- A robot joint has a hollow reducer, and a 24 mm bundle of cables runs along its axis. This part keeps the cables off the input shaft, which spins at up to 4,200 rpm.
- All depths are from the reducer's output face.
- Output: a recess 56 mm across and 2 mm deep, open at the face. The link bolted to that face has a 42 mm cable hole.
- Input shaft and pulley: bore 36 mm, from 3 to 79.5 mm deep. The heads of the pulley's screws end at 83.5 mm.
- The part turns with the output; the cables slide and twist in it, and must not chafe at either end.
- It goes in from the output side before the link is fitted.
- Two per arm, 300 a year.

The cables rub on this tube for its whole life, so I turn it from acetal, which is slippery and needs no coating.

The outside is 34 mm, 1 mm clear of the spinning bore all round. A wall of 1.5 mm leaves a 31 mm bore, with 3.5 mm of room round the bundle for it to twist.

A flange 1.9 mm thick lies in the 56 mm recess. The link's hole is only 42 mm across, so its face traps the flange, and the tube needs no screw or glue. The flange is 0.06 mm smaller than the recess, which centres the tube.

A flange of the recess's full 2 mm would have no play in depth. Turned a few hundredths too thick, it would hold the link off the reducer's face, and the joint's screws would clamp on acetal, which creeps and lets them go slack. So the flange is 1.9 mm thick, give or take 0.05 mm. With at most 0.15 mm of play across 56 mm, the far end strays by about 0.2 mm, well within the 1 mm round it.

It is 83.5 mm long and ends level with the pulley's screw heads, so the cables pass the whole pulley inside it. The bore is chamfered by 1 mm at the flange and 0.5 mm at the far end, where the cables bend away.

The model, in CadQuery:

```python
"""Cable tube size 32."""

import cadquery as cq

PLAY = 0.03
TUBE_FLANGE_T = 1.9  # give or take 0.05; the recess is 2 deep, so the link never clamps on the flange

# the reducer, size 32
depth = 32
rise = 25
bore = 36
tube_flange = 56
tube_end = 26.5


def tube_profile():
    """A cable tube: its flange lies in the reducer's output, and its far end is level with the heads of the pulley's screws."""
    outer, long = bore / 2 - 1, rise + depth + tube_end
    inner = outer - 1.5
    return [
        (inner + 1, 0),
        (tube_flange / 2 - PLAY, 0),
        (tube_flange / 2 - PLAY, -TUBE_FLANGE_T),
        (outer, -TUBE_FLANGE_T),
        (outer, -long),
        (inner + 0.5, -long),
        (inner, 0.5 - long),
        (inner, -1),
    ]


tube = (
    cq.Workplane("XZ")
    .polyline(tube_profile())
    .close()
    .revolve(360, (0, 0, 0), (0, 1, 0))
)

result = tube
```
